- Covers the electronics at the end of a robot joint. Fitters take it off for service.
- Datum: the housing's end face, 148 mm outside. Four lugs inside it have M3 threads, 7.5 mm deep, on a 139.8 mm circle at 45°. The lugs are bored to 133 mm for 2.3 mm.
- A flat silicone gasket lies between: 133 mm bore, 145.8 mm outside, 1 mm thick. It should be squeezed by a fifth, the same at every cap.
- The circuit board's top lies 12 mm below the datum.
- People work beside the arm and touch it: no heads standing out, no sharp edges.
- IP54.
- Two per arm, 800 a year.

To squeeze every gasket alike, the cap has to stop on metal. I cut a groove 0.8 mm deep into its underside and leave a 1 mm land outside it, which lands on the housing. A 1 mm gasket that gives is then always pressed to 0.8 mm, however hard the screws are turned. Solid silicone gives too little. Between the lugs it bears on the housing's 5 mm wall, 3.9 mm wide, and can bulge inward, but squeezed by a fifth it pushes back with at least 0.5 MPa, or 2 N on each millimetre of rim. The M3 screws are 110 mm apart round the rim, whose second moment of area is about 100 mm⁴, so it would bow between them by 2 x 110⁴ / (384 x 69,000 x 100) = 0.11 mm, half of the squeeze, instead of landing. Closed-cell sponge of a soft or medium grade pushes back with a fifth of that at most, 0.1 MPa, and bows the rim by only 0.02 mm, a tenth of the squeeze. So I have asked the gasket's designer to cut it from such a sponge, in silicone and 1 mm thick.

All features are round except four holes, so it is turned from 6061 and painted. A short lip, 132.8 mm across, centres it in the lugs and keeps the gasket in place. It reaches only 1.5 mm into the housing, well clear of the board.

The rim is 5 mm high, enough to sink the M3 countersunk heads. Inside it the top is dished by 0.7 mm and the underside hollowed, which leaves 2.5 mm in the middle and saves weight. The raised rim is wide enough to hold the whole countersinks, and its outer edge has a 0.5 mm chamfer.

CAD program (build123d, mm):

```python
"""Shoulder cap, its outside up. The housing's end face lies at z = 178."""

import math
from dataclasses import dataclass
from build123d import *

FLAT_PLAY = 0.15  # off the motor shaft's driving flats; retaining compound fills it under the wave generator, and the brake's disc slides on it
LEAD_IN = 0.5
EDGE = 0.3
POINT = 140  # drill point
PITCH = {2: 0.4, 2.5: 0.45, 3: 0.5, 4: 0.7, 5: 0.8, 6: 1.0, 8: 1.25}
CLEAR = {2: 2.4, 2.5: 2.9, 3: 3.4, 4: 4.5, 5: 5.5, 6: 6.6, 8: 9}
HEAD = {2: 3.8, 2.5: 4.5, 3: 5.5, 4: 7, 5: 8.5, 6: 10, 8: 13}  # ISO 4762
SUNK = 2.24  # ISO 10642 head over thread
CAP_GAP, CAP_LAND = 0.8, 1  # the groove for a gasket of 1 mm closed-cell silicone sponge, and the rim outside it on which the cap stops
CAP_DISH, CAP_HOLLOW = 0.7, 1  # outside; inside
CAP_LIP, CAP_LIP_WALL = 2.3, 1.6
CORNER = 3  # cast inside corners
PILOT = 1.5
SEAL_WIDTH = 4
NOSE = 4  # of the motor shaft, in front of the wave generator
ENCODER_STEP = 2
READ_GAP = 0.5
RING_HUB = 3
READ_HEAD = 2.5
BRACKET = 1.5
CORNERS = (45, 135, 225, 315)  # cap screws, the bracket's legs and the screws that close a drive


@dataclass(frozen=True)
class Plug:
    """A keyed plug for a side-entry socket."""

    wires: int
    pitch: float
    reach: float  # how far it stands out of its socket
    depth: float  # how far its contacts go into the socket
    height: float  # of its middle over the board
    plus_last: bool = False  # its plus pole lies on the other hand

    offsets = property(lambda p: [(k - (p.wires - 1) / 2) * p.pitch for k in range(p.wires)])
    poles = property(lambda p: p.offsets[::-1] if p.plus_last else p.offsets)  # plus, then return


XT60, MR60 = Plug(2, 7.2, 13, 12, 4.2, plus_last=True), Plug(3, 6.5, 13, 12, 4.2)  # 30 A steady and 60 A peak


@dataclass(frozen=True)
class Size:
    """One size of joint. Its z runs from the driven face to the cap, its x toward the branch."""

    name: str
    d: float  # barrel
    front: float  # from the driven face to the branch's axis
    rear: float  # from the branch's axis to the top of the cap
    branch: float  # from the barrel's axis to the branch's face
    branch_d: float
    blend: float
    cap: float
    cap_rim: float
    screw: float  # joint faces and circular spline
    small: float  # cap, encoder bracket and brake
    wall: float
    bore: float
    land: float
    bulkhead: float
    opening: float
    face: tuple  # register, its depth, screw circle, screws, screw length
    rim: float
    head_room: float  # over the flange's screws
    roller_type: str
    cross_roller: tuple  # bore, outside, width
    nip: float  # off the length of its seat, so that the clamp disc bears on the narrowest inner ring; at the wrist the thread runs out in it
    lip_seal: tuple  # shaft, outside
    ring: float
    stub: float  # of the output flange, from the bearing to the flexspline
    disc: float
    disc_screws: tuple  # thread, length, circle
    tie_circle: float
    tie_lengths: tuple  # through the housing, through the drive alone
    sleeve_dowel: float  # length
    gear: int
    ratio: int
    cup: tuple  # outside, length to the teeth
    boss: tuple  # outside, height, bore
    boss_screws: tuple  # thread, length, circle
    spline: tuple  # outside, width, screw circle, screws, screw length
    sleeve_d: float
    sleeve_wall: float
    stator: tuple  # outside, bore, stack
    bearing: tuple  # name, bore, outside, width
    shaft_seal: float
    circlip: tuple  # groove, thickness
    tube: tuple  # outside, bore
    tube_bearing: tuple  # name, bore, outside, width
    tube_seal: float
    plate: float
    rear_screws: tuple  # lengths: rear plate, encoder bracket
    bracket_dowel: tuple  # diameter, length
    brake: tuple  # outside, length, screw length
    rings: tuple  # output encoder, motor encoder
    board: tuple  # outside, centre hole
    way: float  # radius at which the leads rise beside the motor
    lead_way: float  # width of the motor lead's notches in sleeve and bulkhead
    leads: tuple  # a power wire, the data lead, a motor wire
    plugs: tuple  # power from the branch, power in the cable tube, motor
    feed: tuple  # where the branch's power lead comes up beside the board, its heading from there, and its straight run
    motor_run: float  # the same run for the motor's lead
    data_heading: float  # of the data lead from the cable tube
    gap_pads: tuple  # place and turn of each
    ratings: tuple  # motor N m, watts, brake N m, joint rated, joint peak, degrees a second
    grams: tuple  # gear set, stator, rotor, brake, crossed roller bearing

    length = property(lambda s: s.front + s.rear)
    inside = property(lambda s: s.d - 2 * s.wall)
    sink = property(lambda s: s.face[1])
    z_end = property(lambda s: s.length - s.cap - CAP_GAP)
    lug = property(lambda s: s.small + 0.9)
    cap_circle = property(lambda s: s.d - 2 * s.lug - 0.4)
    lug_bore = property(lambda s: s.cap_circle - 2 * s.lug + 1)
    post_circle = property(lambda s: (s.sleeve_d + s.stator[0]) / 2)
    brake_circle = property(lambda s: s.brake[0] - HEAD[s.small] - 2)
    shaft_d = property(lambda s: s.bearing[1])
    hub_flats = property(lambda s: s.shaft_d - 2.4)
    flats = property(lambda s: s.hub_flats - FLAT_PLAY)
    turns = property(lambda s: s.bearing[3] + 0.5)
    tail = property(lambda s: s.shaft_d - 3)
    tip = property(lambda s: s.tube[0] - 1)
    pad = property(lambda s: s.small + 0.5)
    z_rim = property(lambda s: s.rim - s.sink)
    z_ring = property(lambda s: s.z_rim + s.screw + s.head_room)
    z_roller = property(lambda s: s.z_ring + s.ring)
    z_disc = property(lambda s: s.z_roller + s.cross_roller[2])
    z_boss = property(lambda s: s.z_disc + s.stub)
    z_teeth = property(lambda s: s.z_boss + s.cup[1])
    z_nose = property(lambda s: s.z_teeth - NOSE)
    z_gear = property(lambda s: s.z_teeth + s.spline[1])
    z_case = property(lambda s: s.z_gear - PILOT)
    z_wall = property(lambda s: s.z_gear + s.screw + 0.5)
    z_seat = property(lambda s: s.z_wall + s.sleeve_wall)
    z_tie = property(lambda s: s.z_seat + s.bulkhead)
    z_closing = property(lambda s: s.z_seat - s.screw - 0.8)
    z_bearing = property(lambda s: s.z_wall + SEAL_WIDTH + 1)
    z_collar = property(lambda s: s.z_bearing + s.bearing[3])
    z_stack = property(lambda s: s.z_collar + 1.5)
    z_stack_end = property(lambda s: s.z_stack + s.stator[2])
    z_rear_bearing = property(lambda s: s.z_stack_end + 1)
    z_plate = property(lambda s: s.z_rear_bearing + s.bearing[3])
    z_brake = property(lambda s: s.z_plate + s.plate)
    z_encoder = property(lambda s: s.z_brake + s.brake[1] + 0.8)
    z_shaft_end = property(lambda s: s.z_encoder + RING_HUB)
    z_tip = property(lambda s: s.z_shaft_end + READ_GAP)
    z_track = property(lambda s: s.z_tip + ENCODER_STEP)
    z_bracket = property(lambda s: s.z_track + READ_GAP + READ_HEAD)
    z_table = property(lambda s: s.z_bracket + BRACKET)
    z_board = property(lambda s: s.z_table + s.pad)


SHOULDER = Size(
    "Shoulder", d=148, front=97, rear=86, branch=87, branch_d=147, blend=12, cap=4.2, cap_rim=9, screw=5, small=3,
    wall=5, bore=135, land=26, bulkhead=6, opening=60, face=(140, 6, 131, 14, 16), rim=7, head_room=1,
    roller_type="SX011818", cross_roller=(90, 115, 13), nip=0.15, lip_seal=(95, 105), ring=9, stub=5, disc=9, disc_screws=(4, 12, 82),
    tie_circle=125, tie_lengths=(80, 70), sleeve_dowel=20,
    gear=32, ratio=120, cup=(82, 27), boss=(61, 7, 30), boss_screws=(8, 20, 46), spline=(110, 14, 100, 12, 25),
    sleeve_d=114, sleeve_wall=4.5, stator=(100, 62, 25), bearing=("6808", 40, 52, 7), shaft_seal=47, circlip=(37, 1.75),
    tube=(25, 22), tube_bearing=("6705", 25, 32, 4), tube_seal=32, plate=7, rear_screws=(12, 40), bracket_dowel=(3, 12), brake=(94, 16, 18), rings=(44, 60),
    board=(118, 26), way=63.5, lead_way=20, leads=(3.8, 4.5, 2.9), plugs=(XT60, XT60, MR60), feed=(62, -10, 190, 5), motor_run=5, data_heading=270,
    gap_pads=((-15, 27, 0), (-15, -27, 0), (-35, -16.5, 90)),
    ratings=(3.6, 900, 4, 280, 459, 120), grams=(890, 1230, 295, 650, 400),
)


def around(d, angles):
    return [(d / 2 * math.cos(math.radians(a)), d / 2 * math.sin(math.radians(a))) for a in angles]


def outline(corners):
    """Radius and z round a half section, from corners given as diameter, z and a chamfer."""
    points, out = [Vector(c[0] / 2, c[1]) for c in corners], []
    for k, (corner, p) in enumerate(zip(corners, points)):
        sides = (points[k - 1], points[(k + 1) % len(points)])
        out += [p + (q - p).normalized() * corner[2] for q in sides] if len(corner) > 2 else [p]
    return [(p.X, p.Y) for p in out]


def section(corners, rounded=(), radius=CORNER):
    """The sketch of a half section; the corners numbered in rounded get a radius."""
    with BuildSketch(Plane.XZ) as half:
        with BuildLine():
            Polyline(outline(corners), close=True)
        make_face()
        spots = [Vector(corners[k][0] / 2, corners[k][1]) for k in rounded]
        if spots:
            fillet([v for v in half.vertices() if any((Vector(v) - p).length < 1e-6 for p in spots)], radius)
    return half.sketch


def band(inside, outside, z0, z1, edge=0):
    return [(d, z, edge) if edge else (d, z) for d, z in ((inside, z0), (outside, z0), (outside, z1), (inside, z1))]


def turned(corners):
    with BuildPart() as piece:
        revolve(section(corners), Axis.Z)
    return piece.part


def top(z):
    return Plane.XY.offset(z)


@dataclass
class Holes:
    """Like holes in one face: drilled, tapped, reamed, or flat at the bottom."""

    name: str
    on: Plane
    at: list
    d: float
    depth: float
    kind: str = "drill"
    sink: float = 0
    pitch: float = 0
    past: float = 1  # how far the drill goes beyond the reamer

    lead = property(lambda h: h.pitch or PITCH[h.d])
    drill = property(lambda h: round(h.d - (h.lead if h.kind == "tap" else 0.2 * (h.kind == "ream")), 2))
    drilled = property(lambda h: h.depth + (2 * h.lead if h.kind == "tap" else h.past * (h.kind == "ream")))
    tip = property(lambda h: h.drilled + (h.kind != "flat") * h.drill / 2 / math.tan(math.radians(POINT / 2)))
    places = property(lambda h: [h.on.location * Pos(*p) for p in h.at])


def cleared(name, on, at, screw, thickness, sunk=False):
    return Holes(name, on, at, CLEAR[screw], thickness + 0.5, sink=round(SUNK * screw, 2) * sunk)


def drill(*patterns):
    """Cuts the holes out of the piece that is being built."""
    for h in patterns:
        mouth = [(h.sink, 1), (h.sink, 0), (h.d, (h.d - h.sink) / 2)] if h.sink else [(h.d, 0)]
        floor = [(h.drill, -h.depth), (h.drill, -h.drilled)] if h.drilled > h.depth else []
        tool = turned([(0, mouth[0][1]), *mouth, (h.d, -h.depth), *floor, (0, -h.tip)])
        with Locations(*h.places):
            add(tool, mode=Mode.SUBTRACT)


def gasket_groove(s):
    return s.lug_bore - 0.2, s.d - 2 * CAP_LAND


def cap_section(s):
    z0, lip, dish = s.length - s.cap, gasket_groove(s)[0], s.d - 2 * s.cap_rim
    return [
        (0, z0 + CAP_HOLLOW), (lip - 2 * CAP_LIP_WALL, z0 + CAP_HOLLOW), (lip - 2 * CAP_LIP_WALL, z0 - CAP_LIP), (lip, z0 - CAP_LIP, LEAD_IN), (lip, s.z_end),
        (s.d, s.z_end, EDGE), (s.d, s.length, LEAD_IN), (dish + 2 * CAP_DISH, s.length), (dish, s.length - CAP_DISH), (0, s.length - CAP_DISH),
    ]


def cap_holes(s):
    return [cleared("cap screw holes", top(s.length), around(s.cap_circle, CORNERS), s.small, s.cap, sunk=True)]


s = SHOULDER

with BuildPart() as cap:
    revolve(section(cap_section(s)), Axis.Z)
    revolve(section(band(*gasket_groove(s), s.z_end, s.z_end + CAP_GAP)), Axis.Z, mode=Mode.SUBTRACT)
    drill(*cap_holes(s))

result = cap.part
```
